The lifting frame of a pallet truck has two long beams with a thin steel tread plate over them. People step on that plate. This part supports it between the beams.

- The beams' facing sides are 300 mm apart, and their tops are level with the plate's underside.
- The beams are 100 × 100 × 10 mm hollow sections, with outside corners rounded to 20 mm.
- The plate is 4.8 mm thick.
- Hoses pass 29 mm below the plate.
- A person with tools, 1.5 kN, may stand on one foot midway between the beams.
- Six are spread along each frame, 72 a year in all.

Hoses leave 29 mm of depth, so a flat bar on edge suits better than an angle or a tube. I take 20 × 25 mm bar in S355, the steel of the beams it is welded to, with the 25 mm upright. That leaves 4 mm above the hoses.

With 1.5 kN in the middle of 300 mm, and counting the ends as free to turn, the moment is 113 N·m. Divided by 20 × 25² / 6 = 2,080 mm³, that is 54 MPa. Welded ends lower it further.

The rib is cut to 300 mm and fits between the beams with its top flush, so the plate rests on beams and ribs alike. Because of the beams' round corners, its square ends meet flat steel only over their lowest 5 mm; above that a gap opens, to 2.7 mm at 15 mm up and 20 mm at the top. Each end is therefore welded up both sides over the lowest 15 mm. Even the 5 mm on the flat, with a 3 mm throat on both sides, carries an end's 750 N at 25 MPa. It has no screw holes, as the plate only lies on it. One saw cut per piece is all the work before welding, and the frame is painted afterwards.

The model, in CadQuery:

```python
"""Top rib."""

import cadquery as cq

RUNNER = 100
RUNNER_X = 200
HEAD_L = 2 * RUNNER_X - RUNNER
RIB_W = 20
RIB_H = 25

result = cq.Workplane("XY").box(RIB_W, HEAD_L, RIB_H, centered=(True, True, False))
```
